Purpose: to join the left foot of a walking robot to its ankle. The robot weighs 1.8 kg and at times stands on this foot alone.

Measure from the floor right under the ankle; x is outward, y back, z up, in mm. The sole is a 1.5 mm sheet on the floor. Four countersunk M2 × 5 screws come up through it at x = −5.5 and 4.5, y = −7 and 39; their tips stand at z = 5.

The ankle's roll axis runs fore and aft at z = 28. A horn, 20 across, faces back at y = 50; it has a 7.9 pilot and four M2 threads on a 14 circle at 45°. At the front is a ball bearing, 8 across, from y = −14.8 to −18.8, with its flange outermost. It goes in last, from outside, and must take no load along its axis.

Between them the ankle rolls 30° each way, and its underside comes down to z = 6. The shin's inner ear, at x = −14.7 to −13.2 when the foot is level, leans up to 50° forward past the inner side of the front bearing. The servo stalls at 0.98 N m. Build rate: 200 a year.

The ankle is held at both ends of its roll axis, so I use a low fork: a base on the sole and an ear at each end. It is laser cut from 1.5 mm aluminium 5052-H32 and bent twice.

Height under the ankle is the tight point. The base's top is at z = 3, captive nuts 1.6 mm high bring it to 4.6, and the screws' tips stand at 5, which leaves 1 mm at full roll. Loose nuts could not be held there with the ankle in place.

The rear ear takes the servo's torque and has a 10 mm radius round the horn's screws. The front ear has 7 mm round a reamed 8 mm seat, in which the bearing slides freely. Its inner side is hollowed, as the shin's ear would strike a straight one at full roll.

At stall, the base is twisted between the rear ear and the rear screws: 3 × 980 / (19.5 × 1.5²) = 67 MPa of shear, below the yield of about 110. From those screws on, the sole shares the load, so a 12 × 38 mm window can open the middle of the base.

The part in FreeCAD (millimetres):

```python
"""Foot bracket left. Stands on the sole, and spans the ankle block fore and aft. Its origin is on the floor, under the ankle."""

import math
import FreeCAD as App
import Part
from FreeCAD import Vector

THIN, THICK = 1.2, 1.5  # holders and body; forks and feet. The inside bend radius is one thickness
M2_CLEAR = 2.2
NUT_HOLE = 3.6
LEAD_IN = 0.3
HORN_FACE = 14
HORN_CIRCLE = 14
HORN_HOLES = [(HORN_CIRCLE / 2 * math.cos(a), HORN_CIRCLE / 2 * math.sin(a)) for a in map(math.radians, range(45, 360, 90))]
HOLDER_H = 23
CROSS_HALF = 13
BEARING_D = 8
BEARING_SEAT = BEARING_D  # reamed H7, for a bearing or a horn's pilot; the ear floats on the outer ring, so that a fork's width puts no load on the shaft
PIVOT_L = 3  # standoff that carries the bearing's inner ring
FORK_PLAY = 0.9  # between that standoff and the ear: a fork slides on over the horn's pilot with 0.4 to spare
EAR_GAP = PIVOT_L - THIN + FORK_PLAY  # from a holder to the ear that carries the bearing
PIVOT_LOBE = 7
HORN_LOBE = 10
ROLL_FRONT = -CROSS_HALF - EAR_GAP - THICK  # outer faces of the front and rear ears
ROLL_REAR = CROSS_HALF + HOLDER_H + HORN_FACE + THICK
ANKLE_Z = 28
SOLE_SCREWS = [(x, y) for x in (-5.5, 4.5) for y in (-7, 39)]
FOOT_WINDOW = (12, 38)


def bent_box(low, high, radius):
    """A box between two corners, with its front and rear bottom edges rounded."""
    size = high - low
    box = Part.makeBox(size.x, size.y, size.z, low)
    bends = [e for e in box.Edges if e.BoundBox.XLength > 1 and e.CenterOfMass.z < low.z + 0.01]
    return box.makeFillet(radius, bends)


def outline(y, *nodes):
    """An upright face at y, drawn counter-clockwise through corners (x, z) and round circles (x, z, r); r < 0 is a hollow."""
    centres, radii = [Vector(n[0], y, n[1]) for n in nodes], [n[2] if len(n) > 2 else 0 for n in nodes]
    rim = lambda k, heading: centres[k] + Vector(math.sin(heading), 0, -math.cos(heading)) * radii[k]
    spans = [centres[k] - centres[k - 1] for k in range(len(nodes))]
    headings = [math.atan2(d.z, d.x) + math.asin((radii[k - 1] - radii[k]) / d.Length) for k, d in enumerate(spans)]
    edges = []
    for k, (come, go) in enumerate(zip(headings, headings[1:] + headings[:1])):
        edges.append(Part.LineSegment(rim(k - 1, come), rim(k, come)).toShape())
        if radii[k]:
            turn = (go - come) % math.copysign(math.tau, radii[k])
            edges.append(Part.Arc(rim(k, come), rim(k, come + turn / 2), rim(k, go)).toShape())
    return Part.Face(Part.Wire(edges))


def horn_holes(centre):
    """A seat for the horn's pilot, and clearance for its four screws."""
    start, along = centre - Vector(0, 2 * THICK, 0), Vector(0, 1, 0)
    holes = [Part.makeCylinder(BEARING_SEAT / 2, 3 * THICK, start, along)]
    for x, z in HORN_HOLES:
        holes.append(Part.makeCylinder(M2_CLEAR / 2, 3 * THICK, start + Vector(x, 0, z), along))
    return holes


def bearing_seat(centre, inward):
    """The hole through an ear, with a lead-in on its outer face."""
    return [
        Part.makeCylinder(BEARING_SEAT / 2, THICK, centre, inward),
        Part.makeCone(BEARING_SEAT / 2 + LEAD_IN, BEARING_SEAT / 2, LEAD_IN, centre, inward),
    ]


inside, outside, root = -11, 8.5, 3 * THICK
strip = bent_box(Vector(inside, ROLL_FRONT, THICK), Vector(outside, ROLL_REAR, root + 1), 2 * THICK)
strip = strip.cut(bent_box(Vector(inside, ROLL_FRONT + THICK, 2 * THICK), Vector(outside, ROLL_REAR - THICK, root + 1), THICK))
front = outline(ROLL_FRONT, (inside, root), (outside, root), (outside, 10), (0, ANKLE_Z, PIVOT_LOBE), (-2.5, ANKLE_Z - 8), (-4.5, 16, -2), (inside, 8))
rear = outline(ROLL_REAR, (inside, root), (outside, root), (outside, 8), (0, ANKLE_Z, HORN_LOBE), (inside, 8))
bracket = strip.multiFuse([front.extrude(Vector(0, THICK, 0)), rear.extrude(Vector(0, -THICK, 0))]).removeSplitter()

for tool in bearing_seat(Vector(0, ROLL_FRONT, ANKLE_Z), Vector(0, 1, 0)) + horn_holes(Vector(0, ROLL_REAR, ANKLE_Z)):
    bracket = bracket.cut(tool)

for x, y in SOLE_SCREWS:
    bracket = bracket.cut(Part.makeCylinder(NUT_HOLE / 2, THICK, Vector(x, y, THICK)))

width, length = FOOT_WINDOW
middle = Vector((inside + outside) / 2, (SOLE_SCREWS[0][1] + SOLE_SCREWS[1][1]) / 2, THICK)
window = Part.makeBox(width, length, THICK, middle - Vector(width / 2, length / 2, 0))
window = window.makeFillet(4, [e for e in window.Edges if e.BoundBox.ZLength > 1])
bracket = bracket.cut(window)

result = bracket.removeSplitter()
Part.show(result)
```
